This lid closes a robot's battery and is also the lower back of its torso. One person pulls the battery, about 3 kg, out by it. Datum: middle of the shoulder axis; y backward, z up.

- Torso opening: 144 wide, from z -74 to -345. Its rear surface slopes from y 72 to y 59, and the side frames' ledges lie 1.5 under it, 62 to 72 from the middle. M3 threads are at x ±67, z -85 and -314; the lower two lie 5 deeper. The ledges are 2 mm walls; at z -200 a rib 8 thick backs each of them.
- Battery case: open rim at y 58, 120 wide, 216 high, centred at z -218, with M3 threads at x ±55.5, z ±103.5 from its centre. The case is printed, so these may be slightly off.
- A power button and a charge socket, both with 16 mm threads, at x ±28, z -127.

When the robot falls on its back, the blow must reach the side frames and not the cells. 100 a year.

Panel, battery rim and handle have to become one piece with a sloping back, which suits PA12 printed from powder and needs no mould at 100 a year.

The panel is 3.5 mm thick and 143.4 mm wide, 0.3 mm short of the opening on each side. Inside, a 2 mm frame bridges the wedge between the sloping panel and the case's upright rim.

The handle spans the full width. Its two posts stand over the side frames, 62.5 mm from the middle and beyond, so a backward fall pushes on the frames. The grip is 20 mm high and 8 mm thick, and reaches 40 mm out from the torso's surface. Less its own thickness and the 2 mm by which the panel stands proud, that leaves 30 mm behind it, about what a hand needs. A reach of 26 mm would leave 16 mm, which takes bare fingers only up to the first joint, and a gloved hand not at all.

The four holes to the case are 3.8 mm for M3, because two printed pieces may not agree over 207 mm. The upper two heads sink below the panel's surface; the lower two stand about 1 mm proud, as the panel slopes in there. Bosses at the lower torso screws reach the deeper ledge. The four torso holes are 3.8 mm too, which forgives 0.8 mm between screws 229 mm apart, where printed PA12 may be 0.7 mm off; 3.4 mm would forgive only 0.4 mm. Button and socket have 16.2 mm holes.

CAD program (FreeCAD, mm):

```python
"""Battery lid."""

import FreeCAD as App
import Part
from FreeCAD import Vector

PRINTED_CLEAR = 3.8         # for M3 screws that lie far apart in a printed piece
COUNTERBORE = {3: 6.5, 4: 8, 5: 9.5}
TORSO_BOTTOM = -345
PANEL_HALF = 72
LEDGE = 62
TORSO_PROFILE = ((52, 74), (75, 56), (75, -55), (72, -74), (59, -345))
SHEET = 1.5
PANEL_SCREW_X = 67
BELLY_SCREW_Z = -85
BAR, BAR_Z = (14, 5), (-68, -314)        # the last of each counts here: how much deeper the lower torso screws' ledges lie, and those screws' level
TRAY_Y, TRAY_SCREWS = -22, ((-54, -116), (-54, -200))
BATTERY, BATTERY_Z = (120, 88, 216), -218      # case: width and height; the middle figure is not used here
PANEL_HOLE = 16.2
POWER_BUTTON, CHARGE_SOCKET = (28, -127), (-28, -127)       # in the battery's lid
HANDLE, HANDLE_Z = (20, 40, 8), TRAY_SCREWS[1][1]           # height, reach and thickness; its posts stand on the ribs of the torso's sides, which take a backward fall


def corners_of(size):
    return [(u * size[0] / 2, v * size[1] / 2) for u in (-1, 1) for v in (-1, 1)]


def cylinders(points, way, d, depth):
    return [Part.makeCylinder(d / 2, depth, point, way) for point in points]


CHEST_Y = TORSO_PROFILE[1][0]
PANEL_JOINT = TORSO_PROFILE[3][1]
(Y0, Z0), (Y1, Z1) = TORSO_PROFILE[3:]
OUTWARD = Vector(0, Z0 - Z1, Y1 - Y0).normalize()
INWARD = OUTWARD * -1


def belly_seat(x, z, out=0):
    """A point on the lower rear panel, which leans in toward the waist, moved outward by `out`."""
    return Vector(x, Y1 + (Y0 - Y1) * (z - Z1) / (Z0 - Z1), z) + OUTWARD * out


BATTERY_FRONT = TRAY_Y + 1
BATTERY_REAR = BATTERY_FRONT + 79
BATTERY_LID_SCREWS = [(u, BATTERY_Z + v) for u, v in corners_of((BATTERY[0] - 9, BATTERY[2] - 9))]


def battery_block(inset=0):
    half, high = BATTERY[0] / 2 - inset, BATTERY[2] / 2 - inset
    block = Part.makeBox(2 * half, CHEST_Y - BATTERY_REAR, 2 * high, Vector(-half, BATTERY_REAR, BATTERY_Z - high))
    return block.makeFillet(4.5 - inset, [e for e in block.Edges if e.BoundBox.YLength > 1])


def lid_seat(x, z):
    return belly_seat(x, z, 2)


def battery_screws(z):
    return [lid_seat(way * PANEL_SCREW_X, z) for way in (-1, 1)]


edge = PANEL_HALF - 0.3
top, bottom = PANEL_JOINT - 0.5, TORSO_BOTTOM
corners = [belly_seat(-edge, z, out) for z, out in ((top, -SHEET), (top, 2), (bottom, 2), (bottom, -SHEET))]
plate = Part.Face(Part.makePolygon(corners + corners[:1])).extrude(Vector(2 * edge, 0, 0))

rear = [Vector(x, BATTERY_REAR, z) for x, z in BATTERY_LID_SCREWS]
frame = battery_block().cut(battery_block(2))
frame = frame.multiFuse(cylinders(rear, Vector(0, 1, 0), 8.8, 20))
inside = Part.makeBox(200, 800, 50, Vector(-100, -400, -50))
inside.Placement = App.Placement(belly_seat(0, top), App.Rotation(Vector(0, 0, 1), OUTWARD))
frame = frame.common(inside)

grip, (high, reach, thick) = belly_seat(0, HANDLE_Z).y, HANDLE
bow = Part.makeBox(2 * edge, reach, high, Vector(-edge, grip, HANDLE_Z - high / 2))
bow = bow.makeFillet(6, [e for e in bow.Edges if e.BoundBox.ZLength > 1 and e.CenterOfMass.y > grip + 1])
opening = Part.makeBox(2 * LEDGE + 1, 2 * reach - thick, high, Vector(-LEDGE - 0.5, grip - reach, HANDLE_Z - high / 2))
opening = opening.makeFillet(5, [e for e in opening.Edges if e.BoundBox.ZLength > 1])
handle = bow.cut(opening)

bosses = cylinders(battery_screws(BAR_Z[1]), INWARD, 8.8, SHEET + 2 + BAR[1])       # they reach the deeper ledges
lid = plate.multiFuse([frame, handle] + bosses).removeSplitter()

holes = cylinders([lid_seat(*POWER_BUTTON), lid_seat(*CHARGE_SOCKET)], INWARD, PANEL_HOLE, SHEET + 2.1)
heads = [point + Vector(0, 2, 0) for point in rear]
holes += cylinders(heads, Vector(0, -1, 0), PRINTED_CLEAR, 2)
holes += cylinders(heads, Vector(0, 1, 0), COUNTERBORE[3], 20)
holes += cylinders(battery_screws(BELLY_SCREW_Z) + battery_screws(BAR_Z[1]), INWARD, PRINTED_CLEAR, SHEET + 2 + BAR[1])
for hole in holes:
    lid = lid.cut(hole)

result = lid.removeSplitter()
Part.show(result)
```
